- Two of these hold a heat sink and its power device, 18 g together, upright on a circuit board.
- Upper end: a 1.9 mm port in the foot of the aluminium sink, open along its whole height.
- Lower end: a 2.3 mm plated hole in a 1.6 mm board, soldered from below.
- The sink's foot must stand 0.8 mm above the board, so that potting resin can run underneath.
- The two pins are 25.4 mm apart, and the sink is 38 mm tall.
- Vibration to 5 g. The joint must also survive handling before the resin is poured.
- 80,000 a year, four in each unit.

Anodised aluminium won't take solder, so the pin has to: tinned brass, headed cold from 2 mm wire. At 80,000 a year heading wastes no metal and upsets the collar in the same stroke.

The collar is 3 mm across and 0.8 mm thick. It can't enter the 2.3 mm hole, so its thickness sets the gap under the sink.

Above it, 4 mm of pin goes into the port with 0.1 mm of interference, and a knurl there bites into the aluminium. Below it, 3.2 mm passes through the board and leaves 1.6 mm for the solder. Both ends have a 0.3 mm chamfer as a lead-in.

At 5 g the sink pulls sideways with 0.018 x 5 x 9.8 = 0.9 N, about 20 mm above the board. Shared by two pins, that bends them at about 11 MPa, so 2 mm is ample even before potting.

CAD program (OpenSCAD, mm):

```openscad
// Sink pin.

$fn = 96;

LEAD_L = 3.2;
PIN_D = 2;
PIN_GRIP = 4;  // knurled over this length; the knurl is not drawn
PIN_CHAMFER = 0.3;
COLLAR_D = 3;
COLLAR_T = 0.8;

module sink_pin() {
    top = COLLAR_T + PIN_GRIP;
    rotate_extrude()
        polygon([
            [0, -LEAD_L],
            [PIN_D / 2 - PIN_CHAMFER, -LEAD_L],
            [PIN_D / 2, -LEAD_L + PIN_CHAMFER],
            [PIN_D / 2, 0],
            [COLLAR_D / 2, 0],
            [COLLAR_D / 2, COLLAR_T],
            [PIN_D / 2, COLLAR_T],
            [PIN_D / 2, top - PIN_CHAMFER],
            [PIN_D / 2 - PIN_CHAMFER, top],
            [0, top]
        ]);
}

sink_pin();
```
